**Job:** hold the front bearing of a servo motor tight against the floor of its seat, for the motor's life.

**Datum:** the machined end of the aluminium boss that holds the bearing, and the shaft's axis.

- The bearing's outer ring is 52 mm outside and 45 inside. It stands 0.2 mm out of the boss.
- The inner ring, 34 mm across, turns at 1500 rpm and must not be touched. Neither may the shaft's 31 mm shoulder behind it.
- The boss offers four M3 threads, 8 mm deep, on a 65 mm circle.
- The shaft pushes on the bearing with up to 300 N toward this part.
- Coil guards stand round it, 79 mm across inside, and begin 4 mm from the boss.

It works in dry air at about 100 °C. Yearly need: 12,000.

A flat ring does this, and 12,000 a year suit a simple die: 2.66 mm S355 sheet, pierced, blanked, tumbled and zinc plated.

The 45 mm hole matches the inside of the outer ring, so the retainer bears on that ring alone and stays 5.5 mm off the inner one all round. The outside is 75 mm. That leaves 3.3 mm of metal beyond the 3.4 mm screw holes and 2 mm to the coil guards.

Because the bearing stands 0.2 mm proud, the screws draw the plate down into a slight dish. It acts as a stiff spring. I estimate 3 kN on the ring, ten times the 300 N it has to resist, so the ring won't lift off. Each M3 screw then carries at least 750 N, or 150 MPa in its 5 mm² core. The clamp force depends on the nip and is to be tested.

CAD program (FreeCAD, mm):

```python
"""Bearing retainer. Bears on the outer ring alone. Its screws dish it by the nip, which keeps about 3 kN on the ring.
z = 0 is the face away from the bearing; the boss ends at z = 2.86 until the screws are tightened"""

import math
import FreeCAD as App
import Part
from FreeCAD import Vector

RETAINER_D, RETAINER_T, RETAINER_CIRCLE = 75, 2.66, 65
RELIEF_D = 45
M3_HOLE = 3.4


def polar(radius, degrees):
    return radius * math.cos(math.radians(degrees)), radius * math.sin(math.radians(degrees))


def circle_of(diameter, count, first=0):
    return [polar(diameter / 2, first + 360 * k / count) for k in range(count)]


RETAINER_SCREWS = circle_of(RETAINER_CIRCLE, 4, 45)

retainer = Part.makeCylinder(RETAINER_D / 2, RETAINER_T)
retainer = retainer.cut(Part.makeCylinder(RELIEF_D / 2, RETAINER_T))
for x, y in RETAINER_SCREWS:
    retainer = retainer.cut(Part.makeCylinder(M3_HOLE / 2, RETAINER_T, Vector(x, y, 0)))

result = retainer
Part.show(result)
```
